- Ties together the outer ends of two pivot screws on one side of a crawler's camera head. The lifting links turn on these screws, which are otherwise held at one end only.
- Datum: axis of the front pivot. The second, parallel axis is 76.4 mm away.
- Both screws have Ø8 shoulders and Ø13 heads. Between the link's outer face and the screw head there is 4.2 mm.
- The links swing through 59° beside it and must stay free.
- Each pivot carries up to about 150 N.
- Splashed and submerged in drain water. 600 needed a year.

The gap decides the thickness. A 4 mm sheet in 4.2 mm leaves 0.2 mm of side play, so tightening the screws cannot clamp the links. Strength does not matter here: beside a hole 5.8 × 4 mm remains, and 150 N gives about 6 MPa.

I laser-cut it from 304 sheet, which needs no coating that the moving links would rub off. The bar is 14 mm wide with full round ends, so each 13 mm screw head bears on metal all round.

The holes are 8.2 mm. That lets the bar drop over both shoulders despite small errors in their spacing, and still lets one screw pass load to the other once their outer ends have shifted by about 0.2 mm. A sound, tight screw does not get there: the link pulls 9.3 mm from the screw's seat, and 150 N bends the outer end by only about 0.002 mm. So the screws carry the pivots alone, with at most about 130 MPa in the core of their M6 threads, and the bar is a backstop for one that works loose or bends. The bar is symmetrical and cannot be fitted the wrong way round.

The model, in CadQuery:

```python
"""Top bar."""

import math
import cadquery as cq

FRONT_PIVOT = (194, 66)
REAR_PIVOT = (270, 74)

TOP_BAR_T = 4
TOP_BAR_L = math.dist(FRONT_PIVOT, REAR_PIVOT)

result = (
    cq.Workplane("XY")
    .center(TOP_BAR_L / 2, 0)
    .slot2D(TOP_BAR_L + 14, 14)
    .extrude(TOP_BAR_T)
    .faces(">Z")
    .workplane(origin=(0, 0, TOP_BAR_T))
    .pushPoints([(0, 0), (TOP_BAR_L, 0)])
    .hole(8.2)
)
```
